- Removable end of the dry tube at the root of an underwater arm. It is opened to reach the wiring.
- The tube is 55 mm outside. Its mouth has a 52 mm seal bore 6 mm deep, then an M51 × 1 thread to 13.5 mm.
- Two cable plugs, 10 mm in diameter, lie inside with their axes 32.6 mm apart. They come to within 6 mm of the mouth.
- 10 bar of sea water outside, 15 at proof.
- Nothing may stand out beyond the tube's diameter.
- 120 a year.

The wiring has to be reached by hand, so the cap screws in and seals with one O-ring on a 51.9 mm land. The ring sits ahead of the M51 × 1 thread, which therefore stays dry. Pressure pushes the cap onto its 55 mm shoulder and not out of the thread.

The two plugs reach 21.3 mm from the axis and stand beside the cap's 12 mm skirt. I hollow the skirt to 44 mm, which clears them by 0.7 mm.

A hexagon would add length, so two blind holes, 4 mm wide and 3 deep on a 36 mm circle, take a pin spanner. The floor is 7 mm thick, 4 under the holes. Even 4 mm all over would see only 1.24 × 1.5 × (22/4)² = 56 MPa at proof.

It is turned from aluminium 6061-T6 to save weight high on the vehicle, then anodised and painted.

CAD program (OpenSCAD, mm):

```openscad
// Base cap.

$fn = 180;

BASE_D = 55;
BASE_H = 4;

GLAND_DEPTH = 1.25;
GLAND_WIDTH = 2;
PLUG_LENGTH = 12;
RING_AT = 2.5;

BORE = 52;
THREAD_D = 51;
LAND_D = BORE - 0.1;
GROOVE_D = round(LAND_D * 2) / 2 - 2 * GLAND_DEPTH;
RELIEF_D = THREAD_D - 1.5;

INSIDE_D = 44;
WEB_Z = -3;  // underside of the web

PIN_PCD = 36;
PIN_D = 4;
PIN_DEPTH = 3;

eps = 0.01;

// A sealed screw-in end up to its shoulder at z = 0: fine thread, relief, land with an O-ring groove.
function plug() = [
    [THREAD_D / 2 - 0.7, -PLUG_LENGTH],
    [THREAD_D / 2, -PLUG_LENGTH + 0.7],
    [THREAD_D / 2, -7],
    [RELIEF_D / 2, -7],
    [RELIEF_D / 2, -5],
    [LAND_D / 2 - 0.3, -5],
    [LAND_D / 2, -5 + 0.3],
    [LAND_D / 2, -RING_AT - GLAND_WIDTH / 2],
    [GROOVE_D / 2, -RING_AT - GLAND_WIDTH / 2],
    [GROOVE_D / 2, -RING_AT + GLAND_WIDTH / 2],
    [LAND_D / 2, -RING_AT + GLAND_WIDTH / 2],
    [LAND_D / 2, 0]
];

module half_section() {
    polygon(concat(plug(), [
        [BASE_D / 2 - 0.3, 0],
        [BASE_D / 2, 0.3],
        [BASE_D / 2, BASE_H - 1],
        [BASE_D / 2 - 1, BASE_H],
        [0, BASE_H],
        [0, WEB_Z],
        [INSIDE_D / 2, WEB_Z],
        [INSIDE_D / 2, -PLUG_LENGTH + 0.5],
        [INSIDE_D / 2 + 0.5, -PLUG_LENGTH]
    ]));
}

difference() {
    rotate_extrude() half_section();

    // blind holes for a pin spanner
    for (a = [90, 270])
        rotate([0, 0, a])
            translate([PIN_PCD / 2, 0, BASE_H - PIN_DEPTH])
                cylinder(d = PIN_D, h = PIN_DEPTH + eps);
}
```
